The robot's telescopic mast is clamped at its foot and passes up through the deck, about 150 mm higher. It needs steadying there.

The fixed tube is 50 mm drawn aluminium, painted black, with a long slot down one side, in which a guide runs with only 0.1 mm of play. If the tube is pinched, the mast jams. The deck is 3 mm sheet with a 52 mm hole round the tube and M4 nuts under it, 33 mm to the left and right of the tube's axis. A circuit board begins 48 mm behind that axis.

A hard stop with the camera up puts about 30 N sideways on this point. The part goes on over the top of the tube once the deck is in place. Quantity: five a year.

The slot rules out a split clamp: anything that tightens on the tube closes it on the guide. So the brace is a closed ring that surrounds the tube and never grips it.

Its bore is 0.2 mm larger than the painted tube at its widest, which leaves 0.1 mm on each side. A drawn tube that is 0.1 mm oversize, with 0.05 mm of paint on each side, measures 50.2 mm, so the bore is drawn at 50.4 mm. A bore of 50.2 mm would suit a bare tube of exactly 50 mm, but leave this one no play. Tubes differ, so measure each painted tube before its ring is turned, and enter its size in the program as PAINTED_D; the bore follows. Then the ring slides on by hand, and the tube soon finds it when the mast sways. The ring is 10 mm high, so 30 N bears on the tube over a good length and not on the deck's thin edge.

It is turned from 6061 at 78 mm outside. That leaves 3.75 mm of metal outside the two 4.5 mm screw holes at ±33, and 9 mm to the circuit board. The holes' slack lets the ring settle round the tube before its screws are tightened, so it doesn't push the mast off line.

CAD program (CadQuery, mm):

```python
"""Mast brace. A closed ring that steadies the slotted tube at the deck, and can't squeeze it."""

import cadquery as cq

SIDES = (1, -1)
CLEAR = {2: 2.4, 2.5: 2.9, 3: 3.4, 4: 4.5, 5: 5.5}
PAINTED_D = 50.2  # the fixed tube at its widest, over its paint; enter each tube's size as measured
BRACE_D, BRACE_T, BRACE_PLAY, BRACE_BOLTS = 78, 10, 0.2, [(s * 33, 0) for s in SIDES]


def sleeve(outside, bore, length, edge=0.3):
    return (
        cq.Workplane("XY")
        .circle(outside / 2)
        .circle(bore / 2)
        .extrude(length)
        .edges("%CIRCLE")
        .chamfer(edge)
    )


result = (
    sleeve(BRACE_D, PAINTED_D + BRACE_PLAY, BRACE_T, 0.5)
    .faces(">Z")
    .workplane(origin=(0, 0, BRACE_T))
    .pushPoints(BRACE_BOLTS)
    .hole(CLEAR[4])
)
```
